A small water tank in a window robot is moulded open at the bottom, in clear ABS. Your part closes it for good and mounts it on the robot's base.

Coordinates: x outward from the robot's middle, y from its centreline, z from the glass. The tank's rim lies at z 18.3 and measures 19 x 66 mm, x 69 to 88. Inside, the opening runs from x 70.8 to 86.5 and is 62.4 mm wide. A felt of 13 x 59.6 mm lies on the bottom and should stay put while the tank is lowered over it. The base offers two bosses at x 93.5, y ±24.5, tops at z 16.5, for 2.2 mm screws driven from above. Ribs of the base end at z 16.0. The full tank with its spray parts weighs under 100 g. It must stay watertight in any position. 100,000 a year.

For a seam that never leaks, the part is clear ABS like the tank and is welded to it by ultrasound. It is an injection-moulded plate, 1.8 mm thick, which just fills the height between bosses and rim and stays 0.5 mm above the base's ribs.

Round the plate, 0.45 mm in from the edge, runs a ridge 0.6 mm wide and 0.3 mm high. It melts first and makes the seam in one closed line.

Inside the seam stands a low frame, 1.5 mm high. It fits the tank's opening with 0.1 mm of play and so centres the tank for welding. Its inner side, about 13.1 x 59.8 mm, holds the felt in place at the same time.

Two tongues, 7 mm wide, reach out in front to the bosses. The middles of their 2.7 mm holes lie 5.5 mm in front of the tank, so a screwdriver can come straight down.

The part in CadQuery (millimetres):

```python
"""Tank floor."""

import cadquery as cq

DRAFT = 1
THIN = 1.8
SMALL_CLEAR = 2.5
DIRECTOR_W = 0.6
DIRECTOR_H = 0.3
FLOOR_RIBS = (-24.5, -8, 8, 24.5)
TANK_X0 = 69
TANK_X1 = 88
TANK_W = 66
TANK_Z0 = 18.3
TANK_FEET = (93.5, FLOOR_RIBS[-1])


def level(z):
    return cq.Workplane("XY", origin=(0, 0, z))


def block(x0, x1, y0, y1, z0, z1, r, draft=DRAFT):
    """A rectangle with corners of radius r at z0, pulled to z1."""
    plan = cq.Sketch().rect(x1 - x0, y1 - y0).vertices().fillet(r)
    return (
        cq.Workplane("XY", origin=((x0 + x1) / 2, (y0 + y1) / 2, z0))
        .placeSketch(plan)
        .extrude(z1 - z0, taper=draft)
    )


def director(inset, draft):
    """One side of the energy director, at this inset from the edge of the tank."""
    return block(TANK_X0 + inset, TANK_X1 - inset, inset - TANK_W / 2, TANK_W / 2 - inset, TANK_Z0, TANK_Z0 + DIRECTOR_H, 4 - inset, draft)


def make_tank_floor():
    floor = block(TANK_X0, TANK_X1, -TANK_W / 2, TANK_W / 2, TANK_Z0, TANK_Z0 - THIN, 1.5)
    feet = (
        level(TANK_Z0)
        .pushPoints([(TANK_FEET[0] - 4, s * TANK_FEET[1]) for s in (-1, 1)])
        .slot2D(8 + 7, 7)
        .extrude(-THIN, taper=DRAFT)
    )
    seam = director(0.45, 40).cut(director(0.45 + DIRECTOR_W, -40))

    # centres the tank for welding
    rim = block(TANK_X0 + THIN + 0.1, TANK_X1 - THIN + 0.2, THIN + 0.1 - TANK_W / 2, TANK_W / 2 - THIN - 0.1, TANK_Z0, TANK_Z0 + 1.5, 2.1, 3)
    rim = rim.cut(
        block(TANK_X0 + THIN + 1.3, TANK_X1 - THIN - 1, THIN + 1.3 - TANK_W / 2, TANK_W / 2 - THIN - 1.3, TANK_Z0 + 1.5, TANK_Z0, 1)
    )

    floor = floor.union(feet).union(seam).union(rim)
    screws = (
        level(TANK_Z0)
        .pushPoints([(TANK_FEET[0], s * TANK_FEET[1]) for s in (-1, 1)])
        .circle((SMALL_CLEAR + 0.2) / 2)
        .extrude(-THIN)
    )
    return floor.cut(screws)


result = make_tank_floor()
```
